In an air regulator this plate sits between valve body and pilot plate, guides the relief poppet and the 5.95 mm stem, and holds outlet air (1.0 MPa, proof 1.5) under the diaphragm. Heights run from its lower face: the poppet's 12.95 mm skirt ends at 1.7 mm, its head at −8, and both rise 2.3; a 13 × 1.5 O-ring seals the skirt; the poppet's 10 mm spring seats at 4.5 and a 24 mm bias spring at 2.5; the diaphragm's 32 mm disc has its underside at 14 and moves 2.5 either way; its web, 2 mm thick, and bead, 1.6 × 3.2 on 49 mm, are clamped at 17.5. M4 screws enter from both sides on a 57 mm square, 7.5 and 8 mm deep; a 3 mm pin stands at (30, 21); air arrives from below in 12 mm cups 24.5 mm left (supply) and right (outlet), and leaves upward 29.5 mm out through 3.5 × 1 O-rings; in the body's top face, a 26 × 1.5 O-ring round the poppet and a 12 × 1.5 one round each cup seal against the lower face. Yearly need: 10,000.

Wells, cups and a guide on both faces make this a die casting in A380, machined from each side.

The two spring seats overlap in height, so the bias spring gets a ring-shaped well round the poppet's guide, which keeps the plate to 17.5 mm. The guide hangs 5.2 mm below the lower face and stops 0.5 mm short of the lifted head. The stem runs in a 6 mm bore without a seal, since outlet pressure stands at both its ends.

The chamber under the diaphragm is 44 mm wide and 6 mm deep. Its floor is at 11.5 mm, where it stops the disc after 2.5 mm. The web is clamped in a 1.7 mm recess and the bead in a 2.7 mm groove, so both are squeezed by about 15%.

The M4 holes go right through; the screws use 15.5 of the 17.5 mm and don't meet. A 2 mm hole 20 mm to the right feeds outlet air to the diaphragm.

The part in build123d (millimetres):

```python
"""Intermediate plate."""

from math import radians, tan
from build123d import *

BODY_TOP = 44
MID_H = 17.5
SEAM = BODY_TOP + MID_H
STOCK = 0.4
CAST_WALL = 3
CAST_R = 1
DRAFT = 1
CORE_DRAFT = 3
M4 = (4, 0.7, 3.3)
CHAMBER_RING = (26, 1.5)
LINK_RING = (12, 1.5)
POPPET_RING = (13, 1.5)
RISER_RING = (3.5, 1)
GLAND, SLIDING_GLAND = 0.8, 0.9  # the room that a seal gets, as a share of its thickness
PLATE = 68
PLATE_R = 5
STACK_PITCH = 57
KEY_PIN = (30, 21)
KEY_PIN_D = 3
EXHAUST_SEAT = 33.5
LINK_X, LINK_REACH, LINK_DEPTH, AIRWAY_D = 24.5, 5, 9, 2  # pilot supply left, feedback right
RISER_X, TAP_X = LINK_X + LINK_REACH, 20
STROKE = 2.5
SEAT_BITE = 0.2
GUIDE_D, GUIDE_MOUTH, GUIDE_OUTSIDE, GUIDE_DEPTH, RUNNING = 13, 13.3, 19, 9.7, 0.05
SKIRT_D = GUIDE_D - RUNNING
POCKET_FLOOR = 2.7
GUIDE_GROOVE_D, GUIDE_GROOVE_W, GUIDE_GROOVE_Z = SKIRT_D + 2 * SLIDING_GLAND * POPPET_RING[1], 2, 3.4  # the last is the depth of its middle, in from the guide's mouth
SPRING_L = 12.5
BIAS_L = 11.5
BIAS_WELL = (18.2, 27.6)
EXHAUST_FACE = EXHAUST_SEAT - SEAT_BITE
EXHAUST_FLOOR = EXHAUST_FACE + POCKET_FLOOR + SPRING_L
JOURNAL_D = 6
BELLY_D = 44
DISC_T = 1.5
WEB_T, WEB_SEAT = 2, 1.7  # thickness of the diaphragm's web, and depth of the recess that clamps it
BEAD_D = 49
BEAD_GROOVE_W = 2.4
BEAD_GROOVE_H = 2.7
DISC_Z = (SEAM - WEB_T - DISC_T, SEAM)
BELLY_FLOOR = DISC_Z[0] - STROKE
BIAS_FLOOR = DISC_Z[0] - BIAS_L
DOWN = (Align.CENTER, Align.CENTER, Align.MAX)
CUT = Mode.SUBTRACT
SIDES = (-1, 1)


def corners(dx, dy):
    return [(i * dx / 2, j * dy / 2) for i in SIDES for j in SIDES]


STACK_SCREWS = corners(STACK_PITCH, STACK_PITCH)
LINKS, RISERS, PORT_TAPS = ([(s * x, 0) for s in SIDES] for x in (LINK_X, RISER_X, TAP_X))
FEEDBACK = PORT_TAPS[1]


def slope(length, degrees):
    return length * tan(radians(degrees))


def above(z):
    return Plane.XY.offset(z)


def below(z):
    return Plane((0, 0, z), x_dir=(1, 0, 0), z_dir=(0, 0, -1))


def on(z, points, way=1):
    """Places on a level face that looks up, or down."""
    return Locations(*[Plane((x, y, z), x_dir=(1, 0, 0), z_dir=(0, 0, way)) for x, y in points])


def outside(ring):
    return ring[0] + 2 * ring[1]


def bore(d, depth):
    Cylinder(d / 2, depth, align=DOWN, mode=CUT)


def countersink(d, angle=90):
    Cone(0, d / 2, d / 2 / tan(radians(angle / 2)), align=DOWN, mode=CUT)


def ring_recess(ring):
    bore(outside(ring), GLAND * ring[1])


def poppet_guide():
    """A bore for the poppet's skirt, with the groove of its O-ring between two lands."""
    bore(GUIDE_D, GUIDE_DEPTH)
    Cone(GUIDE_D / 2, GUIDE_MOUTH / 2, slope((GUIDE_MOUTH - GUIDE_D) / 2, 60), align=DOWN, mode=CUT)
    add(Pos(0, 0, -GUIDE_GROOVE_Z) * Solid.make_cylinder(GUIDE_GROOVE_D / 2, GUIDE_GROOVE_W, above(-GUIDE_GROOVE_W / 2)), mode=CUT)


def cored_hole(d, depth):
    Cone(d / 2 - slope(depth, 2), d / 2, depth, align=DOWN, mode=CUT)


def core_out(part, depth, angle=CORE_DRAFT, radius=CAST_R):
    """Sinks the last sketch as drafted pockets with rounded floors."""
    plane = part.pending_face_planes[0]
    for core in extrude(amount=depth, mode=Mode.PRIVATE).solids():
        core = core.draft(core.faces().filter_by(plane, reverse=True), plane, angle)
        floor = core.faces().sort_by(Axis(plane.origin, plane.z_dir))[-1]
        add(core.fillet(radius, floor.edges()), mode=CUT)


def make_mid_plate_casting():
    mouth, belly = EXHAUST_FLOOR - GUIDE_DEPTH - BODY_TOP, SEAM - BELLY_FLOOR
    with BuildPart() as plate:
        with BuildSketch(below(MID_H + STOCK)):
            RectangleRounded(PLATE, PLATE, PLATE_R)
        extrude(amount=MID_H + 2 * STOCK, taper=DRAFT)
        with BuildSketch(below(MID_H + STOCK)):  # feedback chamber under the diaphragm
            Circle(BELLY_D / 2)
        core_out(plate, belly + STOCK)
        with BuildSketch(below(MID_H - belly)):  # well for the bias spring
            Circle(BIAS_WELL[1] / 2)
            Circle(BIAS_WELL[0] / 2, mode=CUT)
        core_out(plate, BELLY_FLOOR - BIAS_FLOOR, radius=0.8)
        with BuildSketch(above(-STOCK)) as coring:
            Rectangle(PLATE - 2 * CAST_WALL, PLATE - 2 * CAST_WALL)
            Circle(outside(CHAMBER_RING) / 2 + 1.5, mode=CUT)
            with Locations(*LINKS):
                Circle(outside(LINK_RING) / 2 + 1.5, mode=CUT)
            with Locations(*STACK_SCREWS):
                Circle(PLATE_R, mode=CUT)
            with Locations(KEY_PIN):
                Circle(KEY_PIN_D / 2 + 2, mode=CUT)
            fillet(coring.vertices(), 1.8)
        core_out(plate, LINK_DEPTH + 1)
        with BuildSketch(above(-STOCK)):
            with Locations(*LINKS):
                Circle(LINK_RING[0] / 2)
        core_out(plate, LINK_DEPTH + STOCK)
        with on(mouth - STOCK, [(0, 0)], -1):  # guide of the exhaust poppet
            Cone(GUIDE_OUTSIDE / 2 + STOCK + 0.2, GUIDE_OUTSIDE / 2 + STOCK, -mouth, align=DOWN)
            cored_hole(GUIDE_D - 2 * STOCK, GUIDE_DEPTH)
        for z, way in ((MID_H + STOCK, 1), (-STOCK, -1)):
            with on(z, STACK_SCREWS, way):
                cored_hole(M4[2] - STOCK, MID_H / 2 - 1)
        with on(MID_H - belly, [(0, 0)]):
            cored_hole(JOURNAL_D - 2 * STOCK, 6)
    return plate.part


mouth = EXHAUST_FLOOR - GUIDE_DEPTH - BODY_TOP
with BuildPart() as plate:
    add(make_mid_plate_casting())
    split(bisect_by=above(MID_H), keep=Keep.BOTTOM)
    split(bisect_by=above(mouth), keep=Keep.TOP)
    with BuildSketch(below(0)):
        Circle(PLATE)
        Circle(GUIDE_OUTSIDE / 2, mode=CUT)
    extrude(amount=-mouth, mode=CUT)
    with on(mouth, [(0, 0)], -1):
        poppet_guide()
        bore(JOURNAL_D, MID_H - mouth)  # needs no seal: outlet pressure stands at both ends
    with on(MID_H, STACK_SCREWS):  # takes a screw from each side
        bore(M4[0], MID_H)
    with on(MID_H, [KEY_PIN]):
        bore(KEY_PIN_D, MID_H)
    with on(BELLY_FLOOR - BODY_TOP, [(0, 0)]):
        countersink(JOURNAL_D + 0.8, 60)
    with on(MID_H, [(0, 0)]):  # seat that clamps the diaphragm's web, and groove for its bead
        bore(BEAD_D, WEB_SEAT)
    with BuildSketch(below(MID_H)):
        Circle((BEAD_D + BEAD_GROOVE_W) / 2)
        Circle((BEAD_D - BEAD_GROOVE_W) / 2, mode=CUT)
    extrude(amount=BEAD_GROOVE_H, mode=CUT)
    with on(MID_H, RISERS):
        ring_recess(RISER_RING)
    with on(MID_H, RISERS + [FEEDBACK]):  # the third hole feeds outlet pressure back
        bore(AIRWAY_D, MID_H - LINK_DEPTH + CAST_R)

result = plate.part
```
